A motor shaft with an M4 end, locked by a jam nut, has to push and pull the piston slide of a pipette with up to 130 N. With the shaft's axis as datum, the slide's flat back is 72 x 16 mm and has M2.5 threads 18 mm to either side. At the end of the stroke the slide presses on two rods, 18 mm to the sides and 8 mm up or down on one diagonal; the connecting part should back it up there. On the other diagonal, at the same distances, fixed 4 mm guide rods stick out through the slide's back. The slide follows those rods, so the connection must allow for a shaft that is slightly off centre.

I join shaft and slide with a flat plate of stainless 304, 44 x 16 x 4 mm, laser-cut, then drilled and tapped. The 4 mm gives the M4 thread nearly six turns.

The worst bending comes when all the thrust goes into the two rods: 65 N x 18 mm = 1,170 N mm at the middle. There the thread leaves 12 mm of width, with a section modulus of 32 mm³, so the stress is 37 MPa and the plate stays stiff.

Two opposite corners are notched and clear the guide rods by 1.2 mm. The other two stay full and back up the slide over the inner half of each rod.

The holes for the M2.5 screws are 3.2 mm, so the plate can shift 0.35 mm any way. The screws are tightened after the guide rods have set the slide's place, and a shaft slightly off centre then doesn't load them sideways.

CAD program (CadQuery, mm):

```python
"""Drive plate."""

import cadquery as cq

PITCH = 9  # pitch 9, for 96-well plates
M25_FLOAT = 3.2  # for a screw that is tightened once its piece has found its place
M4 = 4
ROD_Y, ROD_Z = 2 * PITCH, 8
CARRIER_H = 16
DRIVE_W = 44
DRIVE_T = 4
DRIVE_NOTCH = 3.2
DRIVE_SCREWS = [(s * ROD_Y, 0) for s in (1, -1)]


def drive_outline():
    """Clockwise, as (x, y)."""
    right, top = DRIVE_W / 2, CARRIER_H / 2
    half = [(-right, y), (-x, y), (-x, top), (right, top)]
    return [(s * u, s * v) for s in (1, -1) for u, v in half]


# inner corner of the notch
x, y = ROD_Y - DRIVE_NOTCH, ROD_Z - DRIVE_NOTCH

plate = (
    cq.Workplane("XY")
    .polyline(drive_outline())
    .close()
    .extrude(DRIVE_T)
    .edges(
        cq.selectors.NearestToPointSelector((-x, y, DRIVE_T / 2))
        + cq.selectors.NearestToPointSelector((x, -y, DRIVE_T / 2))
    )
    .fillet(2)
)

result = (
    plate.faces(">Z")
    .workplane(origin=(0, 0, 0))
    .hole(M4)
    .faces(">Z")
    .workplane(origin=(0, 0, 0))
    .pushPoints(DRIVE_SCREWS)
    .hole(M25_FLOAT)
)
```
